Between the two cranks of a small built-up crankshaft runs this short shaft, which also carries the flywheel. From its left end, one crank web fills 0 to 1.5 mm and the other 12.5 to 14 mm, each with a reamed 2.0 mm hole; the zinc wheel's 2.5 mm bore lies from 1.5 to 4.35 mm. Nothing else touches it. A 2 N flick on the 75 mm wheel puts up to 75 N mm of torque through it, and the cranks must keep their angle and spacing without later adjustment. The engine is used in damp air, and 30,000 are made a year.

No surface of this shaft runs in a bearing, so it needs no hardening, and 304 stainless stands the damp. It is headed with its tenons, then ground, and knurled last, as grinding would take the raised knurl off again.

The ends are 2.02 mm tenons, 1.5 mm long, for a press fit in the webs. Each web goes on until it meets the shoulder, so the shaft itself sets their spacing at 11 mm. At a tenon, 75 N mm gives 46 MPa in torsion.

Between the shoulders the shank is 2.52 mm. A plain press fit in soft zinc might slip under a flick, so a straight knurl of 2.6 mm bites into the wheel's bore. It runs from 1.7 to 4.15 mm, 0.2 mm short of the bore at each end, where the ground shank centres the wheel.

The part in CadQuery (millimetres):

```python
"""Middle shaft."""

import cadquery as cq

CYLINDER_X = 16.5
SHAFT_D, TENON_D = 2.5, 2                   # shafts and crankpins end in tenons; each web is pressed up to a shoulder
WEB_T = 1.5
WEB_GAP = 2.5
WHEEL_X = 5
SPOKE_T = 1.2
KNURL_D = 2.6                               # straight knurl on the middle shaft, inside the boss
TIGHT = 0.02
BREAK = 0.2
CRANK_W = WEB_GAP + 2 * WEB_T
MIDDLE_L = CYLINDER_X - WEB_GAP
BOSS_L = WHEEL_X - CRANK_W / 2
KNURL = (WEB_T + BREAK, WEB_T + BOSS_L + SPOKE_T / 2 - BREAK)      # from the middle shaft's left end


def pin(d, length, edge=BREAK):
    return cq.Workplane("XY").circle(d / 2).extrude(length).edges("%CIRCLE").chamfer(edge)


def tenoned(d, length):
    """A shaft with a tenon for a web at each end."""
    body = cq.Workplane("XY", origin=(0, 0, WEB_T)).circle(d / 2).extrude(length - 2 * WEB_T)
    return pin(TENON_D + TIGHT, length).union(body)


knurl = cq.Workplane("XY", origin=(0, 0, KNURL[0])).circle(KNURL_D / 2).extrude(KNURL[1] - KNURL[0])

result = tenoned(SHAFT_D + TIGHT, MIDDLE_L).union(knurl)
```
